- Fixed tube on the turning axis of a welding robot's base. Wires rise inside it, and gear grease stays outside.
- Heights are from the underside of the base deck.
- Deck: bore 55 H7 from 0 to 11, then a 61 mm recess from 11 to 15. The reducer is seated at 15 and has an opening of 76 there.
- From 27 to 104 the reducer's input shaft spins round it at up to 860 rpm, with a bore of 60.
- A lip seal for a 55 mm shaft sits at 118 to 126 and turns round it at up to 26 rpm. It is pushed on from above.
- From 126 to 130 the housing that carries the seal turns round the tube too, with a hole of 58.
- The cable room begins at about 130. The tube may stand up to 10 mm into it.
- Leave at least 45 mm clear inside for a plastic liner and the wires.
- 400 a year.

The tube must hold still beside a spinning shaft and give a seal a smooth, round track, so I turn it from C45 steel tube, grind the seal's track and blacken it. Turning leaves a fine spiral that can carry grease under the lip, so the wheel is fed straight in from 116 to 128, to Ra 0.2 to 0.8. The outside is 55 mm for the seal, which leaves 2.5 mm to the shaft's bore all round, and 1.5 mm to the hole above the seal. A bore of 48 makes the wall 3.5 mm and gives the wires more than the 45 asked.

The foot is 55.08 mm over 10 mm of length, a press fit of 0.05 to 0.08 in the H7 bore. Above it, a 60 mm collar, 4 mm high, lands on the floor of the deck's recess and sets the depth. Its top is level with the reducer's seat, so it doesn't stand in the reducer's way.

The top ends at 133, with its last 3 mm tapered to 53 mm so that the seal's lip slides on without being cut. Both ends of the bore are flared by 1.5 mm for the liner.

The part in CadQuery (millimetres):

```python
"""J1 sleeve. Guards the harness in the J1 bore and is the lip seal's track"""

import cadquery as cq

J1_SLEEVE_OUTSIDE = [(27, 0), (27.54, 1), (27.54, 11), (30, 11), (30, 15), (27.5, 15), (27.5, 130), (26.5, 133)]
J1_SLEEVE_INSIDE = [(25.5, 0), (24, 1.5), (24, 131.5), (25.5, 133)]


def turned(profile):
    """Revolves (radius, height) points about the Z axis."""
    return cq.Workplane("XZ").polyline(profile).close().revolve(360, (0, 0, 0), (0, 1, 0))


sleeve = turned(J1_SLEEVE_OUTSIDE + J1_SLEEVE_INSIDE[::-1])

result = sleeve
```
